A robot's shoulder shows its state by a light strip, green or red, which people must see from both sides of the corner. Design the window over the lamps.

It fills a slot in a moulded cover. The cover wraps a right-angled corner of two Ø126 barrels, one round and one flattened there on its outer side, about 60 mm from its axis. The corner is rounded off to a radius of 35 mm in the middle plane. Its wall is 2.5 mm. The cover's flat rim passes through the corner's centre, where the barrels' axes cross, and leans 42° from the round barrel's axis. Heights are from that rim, along the mould's pull, which is square to it: the skin peaks at about 72 mm. Seen along that pull, the slot is 80 × 16 mm with round ends, centred 6 mm from the corner's centre toward the round barrel, and it narrows outward by 1° a side. The lamp board's face lies at 42 mm.

The window must be flush outside, survive knocks and hold water out (IP67). Count on 2,000 a year.

A curved, clear piece that takes knocks points to polycarbonate, and 2,000 a year justify a mould. The strip's outer face continues the cover's skin over the corner, so it sheds water and shows from both sides.

The sides follow the slot's 1° taper, with a gap of 0.12 mm all round for glue. Inside the cover a flange reaches about 3 mm beyond the strip. A knock from outside therefore lands on the bond alone, while pressure from inside pushes the flange against the cover. The flange also gives the glue a broad face to seal on.

The underside of strip and flange is one smooth surface, 3.9 mm below the skin. That leaves the flange about 1.3 mm thick under the 2.5 mm wall and its glue, and the mould's core needs no step.

The part in FreeCAD (millimetres):

```python
"""Light lens."""

import math
import FreeCAD as App
import Part
from FreeCAD import Vector

SHOULDER_HEIGHT = 185  # floor to J2
BASE_HEIGHT = 59  # floor to the J1 seam
J2_SEAM = 80  # from J1
J1_SEAM = SHOULDER_HEIGHT - BASE_HEIGHT
COVER_WALL = 2.5
J1_RING = 30
LEG, LEG_END = ((0, 63, 63, 63, 0), (96, 63, 63, 63, 0)), J1_SEAM - J1_RING
BARREL, BARREL_END = ((0, 63, 60, 63, 0.5), (40, 63.5, 61, 63, 0.3), (80, 63, 63, 63, 0)), J2_SEAM
BLEND = (35, 9, 20)
OVERRUN = 18
RIBS = [math.radians(a) for a in range(0, 360, 10)]
COVER_SLANT = 42
MOULD_DRAFT = 1
LENS_CENTRE, LENS_LENGTH, LENS_WIDTH = 6, 80, 16
LENS_WALL, LENS_FLANGE, LENS_GLUE = 3.9, 3, 0.12


def girth(rows, s):
    """A leg's sizes at s: one smooth curve through its rows, run on straight past the first and the last."""
    end = min(max(s, rows[0][0]), rows[-1][0])

    def sizes(x):
        weights = [math.prod((x - b[0]) / (a[0] - b[0]) for b in rows if b is not a) for a in rows]
        return [sum(w * row[i] for w, row in zip(weights, rows)) for i in range(1, 5)]

    return [v + (ahead - behind) * (s - end) for v, ahead, behind in zip(sizes(end), sizes(end + 0.5), sizes(end - 0.5))]


def on_leg(rows, s, rib, wall):
    inner, outer, across, full = girth(rows, s)
    c, n = math.cos(rib), math.sin(rib)
    swell = min(max(full, 0), 0.5) * n * n * c * (1 - c) / 2
    return Vector(s, (inner - outer) / 2 + ((inner + outer) / 2 - wall) * (c + swell), (across - wall) * n)


def on_barrel(rows, s, rib, wall):
    point = on_leg(rows, s, rib, wall)
    return Vector(point.y, point.x, point.z)


def steps(a, b, count):
    return [a + (b - a) * k / count for k in range(count + 1)]


def round_corner(rib, wall):
    """One rib's points down the barrel, its points round the mitre, and the place where it enters the leg."""
    outer, inner, flank = BLEND
    x = y = 0
    for _ in range(6):
        x = on_barrel(BARREL, y, rib, wall).x
        y = on_leg(LEG, x, rib, wall).y
    share = (math.hypot(math.cos(rib), 0.2) - 0.2) / (math.hypot(1, 0.2) - 0.2)
    back = flank + ((inner + wall if math.cos(rib) > 0 else outer - wall) - flank) * share
    a, d = on_barrel(BARREL, y + back, rib, wall), on_leg(LEG, x + back, rib, wall)
    b = a + (on_barrel(BARREL, y + back - 0.1, rib, wall) - a) * (5.52 * back)
    c = d + (on_leg(LEG, x + back - 0.1, rib, wall) - d) * (5.52 * back)
    barrel = [on_barrel(BARREL, s, rib, wall) for s in steps(BARREL_END + OVERRUN, y + back, 4)]
    mitre = [a * (1 - u) ** 3 + b * (3 * u * (1 - u) ** 2) + c * (3 * u * u * (1 - u)) + d * u**3 for u in steps(0, 1, 8)]
    return barrel, mitre, x + back


def section(points):
    curve = Part.BSplineCurve()
    curve.interpolate(Points=list(points), PeriodicFlag=True, Parameters=[float(k) for k in range(len(RIBS) + 1)])
    return Part.Wire(curve.toShape())


def skin(wall=0.0):
    """A link's outer body with its covers, lofted through closed sections; with a wall, the room inside."""
    ribs = []
    for rib in RIBS:
        barrel, mitre, start = round_corner(rib, wall)
        ribs.append([barrel, mitre, [on_leg(LEG, s, rib, wall) for s in steps(start, LEG_END + OVERRUN, 6)]])
    parts = [[section(points) for points in zip(*part)] for part in zip(*ribs)]
    faces = [face for sections in parts for face in Part.makeLoft(sections, False, False, False, 8).Faces]
    body = Part.Compound([Part.Face(parts[0][0]), *faces, Part.Face(parts[-1][-1])])
    body.sewShape()
    solid = Part.Solid(body.Shells[0])
    if not solid.isValid():
        solid.fix(1e-6, 1e-6, 1e-3)
    return solid


def rim_plane():
    """The cover's underside in its link: x toward the tip on the leg, z out of the link."""
    lean = math.radians(COVER_SLANT)
    x_dir = Vector(math.cos(lean), -math.sin(lean), 0)
    normal = Vector(-math.sin(lean), -math.cos(lean), 0)
    return App.Placement(Vector(0, 0, 0), App.Rotation(x_dir, Vector(0, 0, 1), normal, "ZXY"))


def cap(wall=0.0):
    """What lies above the rim, in the cover's own place."""
    slab = Part.makeBox(250, 250, 120, Vector(-125, -125, 0))
    return skin(wall).transformed(rim_plane().inverse().toMatrix()).common(slab)


def lens_slot(grow=0.0):
    """The light strip's outline along the cover's pull, narrowing outward."""
    height = 60
    r = (LENS_WIDTH + 2 * grow + 1) / 2
    top = r - height * math.tan(math.radians(MOULD_DRAFT))
    reach = (LENS_LENGTH - LENS_WIDTH) / 2
    origin, up = Vector(0, 0, 0), Vector(0, 0, 1)
    profile = Part.makePolygon([
        Vector(-reach, -r, 0),
        Vector(-reach, r, 0),
        Vector(-reach, top, height),
        Vector(-reach, -top, height),
        Vector(-reach, -r, 0),
    ])
    middle = Part.Face(profile).extrude(Vector(2 * reach, 0, 0))
    half_cone = Part.makeCone(r, top, height, origin, up, 180)
    right = half_cone.rotated(origin, up, -90).translated(Vector(reach, 0, 0))
    left = half_cone.rotated(origin, up, 90).translated(Vector(-reach, 0, 0))
    slot = middle.multiFuse([right, left]).removeSplitter()
    return slot.translated(Vector(LENS_CENTRE, 0, 30))


def lens_outside():
    """The lens before its underside is hollowed: the strip, and a flange that is bonded inside the cover."""
    strip = cap().common(lens_slot(-LENS_GLUE))
    flange = cap(COVER_WALL + LENS_GLUE).common(lens_slot(LENS_FLANGE).translated(Vector(0, 0, -10)))
    return strip.fuse(flange)


lens = lens_outside().cut(cap(LENS_WALL))

result = lens
Part.show(result)
```
